- Job: gives a measuring machine's granite table a thread for fixture screws.
- Granite: a blind hole 20.2 mm across and 30.5 mm deep from the table's surface. Stone can't be threaded reliably.
- Fixture: M8 screws from above, square to the surface.
- Load: 2 kN straight up on one screw. Screws are changed often.
- Nothing may stand above the table, where parts and fixtures slide.
- Inspection room at 20 °C, with damp hands and cleaning fluid.
- 2520 a year.

The insert has to hold 2 kN in smooth stone, so it is a plug bonded in with resin. At 20 mm across it leaves a 0.1 mm glue gap all round. It is 30 mm long and sits 0.5 mm below the surface.

Two grooves, 3 mm wide and 1 mm deep, fill with resin and key the plug against pulling out. The plain wall outside them adds up to 23.5 mm, so the bond sees 2000 / (π × 20 × 23.5) = 1.4 MPa.

The M8 thread is 16 mm deep, twice its diameter, for repeated use. The drilling stops at 20 mm, and the closed 10 mm below keeps resin out of the thread.

Stainless 303 resists damp and cuts freely. At 2520 a year that matters: outside, grooves and thread are all cut from bar in one chucking. A 0.5 mm chamfer breaks the top edge.

The model, in build123d:

```python
"""Table insert. Its top face is at z = 0, which lies 0.5 mm below the table's surface."""

from build123d import *

X, Y, Z = Vector(1, 0, 0), Vector(0, 1, 0), Vector(0, 0, 1)
PITCH = {3: 0.5, 4: 0.7, 5: 0.8, 6: 1, 8: 1.25, 10: 1.5, 16: 2}
LEAD_IN = 0.5
INSERT_D = 20
INSERT_L = 30
INSERT_M = 8
INSERT_THREAD_L = 16


def middle(span):
    return (span[0] + span[1]) / 2


CUT = Mode.SUBTRACT
ACROSS = {"X": (Plane.YZ, X), "Y": (Plane.XZ, Y), "Z": (Plane.XY, Z)}


def outline(axis, at, corners):
    """A sketch square to an axis. A corner is (u, v), or (u, v, radius)."""
    plane, way = ACROSS[axis]
    with BuildSketch(Plane(way * at, plane.x_dir, plane.z_dir)) as sketch:
        Polygon(*[c[:2] for c in corners], align=None)
        for u, v, *radius in corners:
            if radius and radius[0] > 0:
                fillet(sketch.vertices().sort_by_distance((u, v, 0))[0], radius[0])
    return sketch.sketch


def oblong(us, vs, radius=0):
    return [(us[0], vs[0], radius), (us[1], vs[0], radius), (us[1], vs[1], radius), (us[0], vs[1], radius)]


def turned(corners, mode=Mode.ADD):
    """A profile of (radius, z) corners, revolved about z."""
    revolve(outline("Y", 0, corners), Axis.Z, mode=mode)


def rounds(d, span, places=(Pos(),), mode=Mode.ADD):
    with Locations(*[p * Pos(0, 0, middle(span)) for p in places]):
        Cylinder(d / 2, abs(span[1] - span[0]), mode=mode)


def holes(d, span, places=(Pos(),)):
    rounds(d, span, places, CUT)


INSERT_GROOVES, INSERT_GROOVE = (-12, -22), (3, 1)  # keys for the resin


def insert_profile():
    r = INSERT_D / 2
    return [(r - LEAD_IN, 0), (r, -LEAD_IN), (r, -INSERT_L)]


with BuildPart() as insert:
    turned([(0, 0), *insert_profile(), (0, -INSERT_L)])
    for z in INSERT_GROOVES:
        turned(oblong((INSERT_D / 2 - INSERT_GROOVE[1], INSERT_D), (z - INSERT_GROOVE[0], z)), CUT)
    holes(INSERT_M, (-INSERT_THREAD_L, 0))
    holes(INSERT_M - PITCH[INSERT_M], (-INSERT_THREAD_L - 4, 0))

result = insert.part
```
